Inner cover for an oven door, 600 a year. It hides the edges of a floating glass pane and its spring mounts from the user's hands.

Take the door's centre as datum, and depths from its outside face toward the chamber. The door is a tray, 362 mm square inside, whose rim ends at depth 25.4. Bars for the hinges and the latch, welded inside the rim, reach depth 20.9. Eight posts, tapped M4, end at 26.5; they stand 160 from one centreline and 100 from the other, two along each side.

The pane is 285 square. Its mounts reach depth 26 at the end of their travel. The chamber's gasket, 247 square outside with a soft lip that can spread to 252, meets the glass through your cover and must never touch it. The cabinet's front is at 32.4. The heads of eight screws stand out from it to 29.3, each 128 from one centreline and 71 from the other.

Room air must be able to enter behind the cover at the bottom and leave at the top, to cool the window. The gasket's seat runs at up to 170 °C. The cover carries no load.

With no load to carry, thin sheet will do. I use 0.8 mm 304, laser cut and folded: it needs no paint beside a seat at 170 °C.

The form is a shallow tray, 361.2 square with 5.5 mm flanges that nest inside the door's rim with 0.4 mm of play all round. They end at depth 21.8, 0.9 clear of the bars in the door. The flanges stiffen the thin sheet and hide its outer cut edge. The edge round the opening stays bare where hands wipe the glass, and as laser cut it can cut a finger: so it and the slots' edges are deburred on both faces, to a radius of about 0.2 mm, before folding. On the posts its inner face lies at depth 26.5, which clears the pane's mounts by 0.5. Its outer face, at 27.3, stays 5.1 from the cabinet's front and 2 from the screw heads on it. The cover's own screw heads stay 2 from the front.

The opening is 256 square with rounded corners. That leaves 4.5 mm round the gasket, about 2 round its spread lip, and still covers 14.5 mm of the glass on every side.

Three slots of 50 x 8 near the top edge and three near the bottom let air rise through the door. The eight screw holes are 4.9 mm, so the tray can shift by its own play without binding on an M4 screw.

The part in CadQuery (millimetres):

```python
"""Door liner. The inner skin: it nests in the door's rim and covers the pane's edges, holders and springs.
z = 0 is its outer face, at depth 27.3 in the door, and +z points to the chamber; y is upright."""

import math
import cadquery as cq

SIDES = (-1, 1)
QUARTERS = (0, 90, 180, 270)
CLEAR = {3: 3.4, 4: 4.5, 4.2: 4.8, 5: 5.5, 6: 6.6, 6.35: 7, 8: 9}
WIDTH = 365
OPENING = 228.6
CHAMBER_R = 5
HALF_IN = OPENING / 2
GASKET_OUT = 123.5
DOOR_SHEET = 1.5
LINER_T, LINER_FLANGE, LINER_PLAY, LINER_GAP = 0.8, 5.5, 0.4, 4.5  # the gap lies round the gasket
LINER_VENT, LINER_VENT_PITCH = (50, 8), 60  # at top and bottom, so that room air rises through the door
LINER_EDGE_R = 0.2  # opening and slots, deburred on both faces before folding: hands that wipe the glass meet these edges
LINER_POST_OUT = 160
LINER_POST_ALONG = 100
LINER_POSTS = [(s * LINER_POST_OUT, r * LINER_POST_ALONG) for s in SIDES for r in SIDES] + [
    (s * LINER_POST_ALONG, r * LINER_POST_OUT) for s in SIDES for r in SIDES
]


def chamber_outline(half):
    """A square whose corners are concentric with the chamber's."""
    return cq.Sketch().rect(2 * half, 2 * half).vertices().fillet(CHAMBER_R + half - HALF_IN)


def flange(size, height, t, ears):
    """A square bend and its leg along the +x side of a square tray.
    ears lengthen the leg to close a box corner."""
    outer = 2 * t
    edge = size / 2 - outer
    diagonal = math.sqrt(0.5)
    bend = (
        cq.Workplane("XZ")
        .moveTo(edge, 0)
        .threePointArc((edge + outer * diagonal, outer * (diagonal - 1)), (edge + outer, -outer))
        .lineTo(edge + t, -outer)
        .threePointArc((edge + t * diagonal, t * diagonal - outer), (edge, -t))
        .close()
        .extrude(edge, both=True)
    )
    leg = (
        cq.Workplane("XY", origin=(size / 2 - t / 2, 0, -height))
        .box(t, 2 * (edge + ears), height - outer, centered=(True, True, False))
    )
    return bend.union(leg)


def pan(size, depth, t):
    """A square tray with its face on z = 0 and four flanges toward -z that meet corner to corner."""
    tray = cq.Workplane("XY").rect(size - 4 * t, size - 4 * t).extrude(-t)
    side = flange(size, depth, t, ears=t - 0.15)
    for a in QUARTERS:
        tray = tray.union(side.rotate((0, 0, 0), (0, 0, 1), a))
    return tray


size = WIDTH - 2 * (DOOR_SHEET + LINER_PLAY)
window = cq.Workplane("XY").placeSketch(chamber_outline(GASKET_OUT + LINER_GAP)).extrude(-LINER_T)
vents = (
    cq.Workplane("XY")
    .rarray(LINER_VENT_PITCH, 2 * LINER_POST_OUT, 3, 2)
    .slot2D(*LINER_VENT)
    .extrude(-LINER_T)
)
post_holes = (
    cq.Workplane("XY")
    .pushPoints(LINER_POSTS)
    .circle((CLEAR[4] + LINER_PLAY) / 2)
    .extrude(-LINER_T)
)
liner = pan(size, LINER_FLANGE, LINER_T).cut(window).cut(vents)
reach = LINER_POST_OUT + LINER_VENT[1]  # beyond the slots, but short of the bends
cut_edges = cq.selectors.BoxSelector((-reach, -reach, -LINER_T - 0.1), (reach, reach, 0.1))
liner = liner.edges("not |Z").edges(cut_edges).fillet(LINER_EDGE_R)
liner = liner.cut(post_holes)

result = liner
```
